- Needed: 5,000 a year, for the output bearing of a robot joint gearbox.
- Job: closes the split outer ring over the rollers, holds the oil seal and takes the heads of the bearing's screws.
- Datum: its face on the rear half, z toward the output face, which lies at z = 13. Nothing may stand beyond that.
- Rear half: 85 across, with a spigot of 72.38 that rises to z = 1.9. An O-ring 71 × 0.6 sits round the spigot.
- Rollers: 6 mm across, on a 62 mm circle at z = 2, leaning 45 degrees; up to 1.8 kN each.
- Seal: 58 × 70 × 5, pressed in from the front, outer face at z = 12.3.
- Screws: 24 M3 on a 79 mm circle, sixteen from 0 degrees in 22.5 degree steps and eight from 11.25 in 45 degree steps; heads 5.5 across and 3 high.
- Inner ring: 61 across, turning.

The roller load calls for a hardened race, and the piece has no threads to protect. It is forged from 100Cr6, turned and drilled soft, then hardened and ground.

The screw heads sit at z = 8, so their tops stay 2 mm under the output face. Inside them rises a collar, 73 mm outside and 70 inside, that holds the seal and ends at z = 12.5. The heads' inner edges come within 0.25 mm of it, so the collar is undercut by 0.25 mm at its foot; the root radius then stays clear of the heads.

A 20 degree lead-in, 1 mm long, takes the seal's rubber rim into the bore. At the other end a 72.4 mm register fits the rear half's spigot. A groove 1 mm wide and 0.45 deep beside it squeezes the 0.6 mm cord, inside the ring of screws, so grease can't reach their holes.

The model, in CadQuery:

```python
"""Front outer ring. The half of the outer ring that carries the seal and the screw heads. Origin: the face on the rear ring."""

import math
import cadquery as cq

EDGE = 0.3  # edge break
HOLE_EDGE = 0.2  # at the outer edge of the O-ring's groove
QUENCH_R = 0.5  # inside corners of hardened pieces
CLEARANCE = {3: 3.4, 5: 5.5, 6: 6.6}
BODY_D = 85
RACE_D, RACE_DEPTH = 62, 11  # roller circle
ROLLER_D = 6
ROLLER_PLAY = 0  # the rollers are picked by grade for a few microns of preload
RACE_GAP = 1  # between the rings' shoulders
SPLIT_GAP = 0.2  # between the halves at the outer groove's root
COLLAR_D = 73
COLLAR_UNDERCUT, COLLAR_UNDERCUT_H = 0.25, 1.6  # keeps the root's radius clear of the screw heads
COLLAR_DEPTH, SCREW_SEAT_DEPTH = 0.5, 5
SPLIT_DEPTH = 13
REGISTER_D = 72.4  # centres the two halves
SPLIT_GROOVE_W, SPLIT_GROOVE_H = 1, 0.45
RING_CIRCLE, RING_M = 79, 3
CASE_SCREWS, RING_SCREWS = 16, 8  # into the housing, and into the rear half
SEAL_D = 70
SEAL_W, SEAL_DEPTH = 5, 0.7
COLLAR_LEAD_H, COLLAR_LEAD_ANGLE = 1, 20  # leads the rim into the collar
RACE_HALF = (ROLLER_D / 2 + ROLLER_PLAY) * math.sqrt(2)  # half the diagonal of the square that the two grooves enclose
RACE_MOUTH = RACE_HALF - RACE_GAP / 2  # half a groove's width at the shoulder
COLLAR_LEAD_D = SEAL_D + 2 * COLLAR_LEAD_H * math.tan(math.radians(COLLAR_LEAD_ANGLE))
FRONT_T = SPLIT_DEPTH - SCREW_SEAT_DEPTH
RING_SCREW_ANGLE = 180 / CASE_SCREWS


def at(*corners):
    """Picks the circular edges that run through the section's corners (r, z)."""
    return lambda edge: any(
        abs(edge.radius() - r) < 1e-3 and abs(edge.Center().z - z) < 1e-3 for r, z in corners
    )


race, top = SPLIT_DEPTH - RACE_DEPTH, SPLIT_DEPTH - COLLAR_DEPTH
seal_floor = SPLIT_DEPTH - SEAL_DEPTH - SEAL_W

groove_edge = (REGISTER_D / 2 + SPLIT_GROOVE_W, 0)
body_bottom = (BODY_D / 2, 0)
body_top = (BODY_D / 2, FRONT_T)
collar_root = (COLLAR_D / 2 - COLLAR_UNDERCUT, FRONT_T)
collar_top = (COLLAR_D / 2, top)
seal_root = (SEAL_D / 2, seal_floor)
register_root = (REGISTER_D / 2, race + SPLIT_GAP / 2)

ring = (
    cq.Workplane("XZ")
    .polyline(
        [
            (REGISTER_D / 2, SPLIT_GROOVE_H),
            (REGISTER_D / 2 + SPLIT_GROOVE_W, SPLIT_GROOVE_H),
            groove_edge,
            body_bottom,
            body_top,
            collar_root,
            (COLLAR_D / 2 - COLLAR_UNDERCUT, FRONT_T + COLLAR_UNDERCUT_H / 2),
            (COLLAR_D / 2, FRONT_T + COLLAR_UNDERCUT_H),
            collar_top,
            (COLLAR_LEAD_D / 2, top),
            (SEAL_D / 2, top - COLLAR_LEAD_H),
            seal_root,
            ((RACE_D + RACE_GAP) / 2, seal_floor),
            ((RACE_D + RACE_GAP) / 2, race + RACE_MOUTH),
            (RACE_D / 2 + RACE_HALF - SPLIT_GAP / 2, race + SPLIT_GAP / 2),
            register_root,
        ]
    )
    .close()
    .revolve(360, (0, 0, 0), (0, 1, 0))
)
ring = ring.edges("%CIRCLE").filter(at(groove_edge)).chamfer(HOLE_EDGE)
ring = ring.edges("%CIRCLE").filter(at(body_bottom, body_top, collar_top)).chamfer(EDGE)
ring = ring.edges("%CIRCLE").filter(at(collar_root, seal_root, register_root)).fillet(QUENCH_R)

result = (
    ring.copyWorkplane(cq.Workplane("XY", origin=(0, 0, FRONT_T)))
    .polarArray(RING_CIRCLE / 2, 0, 360, CASE_SCREWS)
    .hole(CLEARANCE[RING_M])
    .polarArray(RING_CIRCLE / 2, RING_SCREW_ANGLE, 360, RING_SCREWS)
    .hole(CLEARANCE[RING_M])
)
```
